Please design the top cover of a quadcopter's body. It closes over the navigation unit and an aerial, and it is also the last piece in a stack clamped by four tie rods.

Datum: the face it stands on, a flat 78 mm disc. The M3 rods come up on a 35 mm radius, 90° apart, and end 41 mm above the datum. Each gets a 7 mm washer and a lock nut with a nylon ring, tightened to 0.15 N m over the ring's own drag, and a socket must reach them from above. Inside, the navigation unit is 25 mm square and 11 mm high, with its corners towards the rods. The aerial, 1.2 mm thick, stands 14.5 mm from the axis and reaches 21 mm.

Radio signals have to pass through it. It's outdoors, and may sit in a car at 60 °C. Ten a year.

PETG lets radio through and stands the hot car better than PLA. The shape is a slightly rounded cone, 42 mm high with its 2 mm rim. At the aerial's tip, 21 mm up, the inside is still 18.6 mm in radius, which clears it by about 2.5 mm, measured square to the slope.

The nuts shouldn't squeeze the cone, so each rod has a well of 8.5 mm diameter that drops straight through the slope to a floor 2 mm above the datum. The clamping force goes from washer to floor to the disc below. At 0.15 N m it is about 0.15 / (0.2 × 0.003) = 250 N, or 8.7 MPa under a 7 mm washer. Each well keeps 1.6 mm of wall towards the inside.

The cap prints upright. Its hollow is a plain cone at about 45°, which closes without support, and fine layers keep the slope smooth.

CAD program (FreeCAD, mm):

```python
"""Cap."""

import math

import FreeCAD as App
import Part
from FreeCAD import Vector

ARMS = 4
PLAY = 0.5  # a printed hole or pocket is so much wider than what goes into it
M3 = 3
M3_PRINTED = M3 + PLAY
LEAD_IN = 0.4
GUARD_T = 2
BODY_R = 39
WALL = 1.6
BORE_R = BODY_R - WALL
ROD_R = 35
COLLAR_H = 32
CAP_RIM, CAP_TOP, CAP_WAIST, CAP_TIP_R, CAP_WELL_D, CAP_WALL = 2, 76, (21, 57), 1, 8.5, 1.8
CAP_Z = COLLAR_H + GUARD_T  # height of the face the cap stands on; the heights in CAP_TOP and CAP_WAIST count from the same zero


def rod_places(z=0):
    angles = [math.radians(45 + i * 360 / ARMS) for i in range(ARMS)]
    return [Vector(ROD_R * math.cos(a), ROD_R * math.sin(a), z) for a in angles]


def lead_in(d, place):
    """The cutter that chamfers the mouth of a hole at the given place; the mouth faces down."""
    return Part.makeCone(d / 2 + LEAD_IN, d / 2, LEAD_IN, place)


top, waist = CAP_TOP - CAP_Z, (CAP_WAIST[0], CAP_WAIST[1] - CAP_Z)
tip = Vector(CAP_TIP_R, 0, top)
rim = Vector(BODY_R, 0, CAP_RIM)
outline = Part.makePolygon([tip, Vector(0, 0, top), Vector(0, 0, 0), Vector(BODY_R, 0, 0), rim])
flank = Part.Arc(rim, Vector(waist[0], 0, waist[1]), tip).toShape()
profile = Part.Face(Part.Wire(outline.Edges + [flank]))
cone = profile.revolve(Vector(0, 0, 0), Vector(0, 0, 1), 360)

hollow = Part.makeCylinder(BORE_R - 0.4, CAP_RIM)
hollow = hollow.fuse(Part.makeCone(BORE_R - 0.4, 0, top - CAP_RIM - CAP_WALL, Vector(0, 0, CAP_RIM)))
hollow = hollow.cut([Part.makeCylinder(CAP_WELL_D / 2 + WALL, top, p) for p in rod_places()])
hollow = hollow.removeSplitter()

cap = cone.cut(hollow)
cap = cap.cut([Part.makeCylinder(CAP_WELL_D / 2, top - CAP_RIM, p) for p in rod_places(CAP_RIM)])
cap = cap.cut([Part.makeCylinder(M3_PRINTED / 2, top, p) for p in rod_places()])
cap = cap.cut([lead_in(M3_PRINTED, p) for p in rod_places()])

result = cap.removeSplitter()
Part.show(result)
```
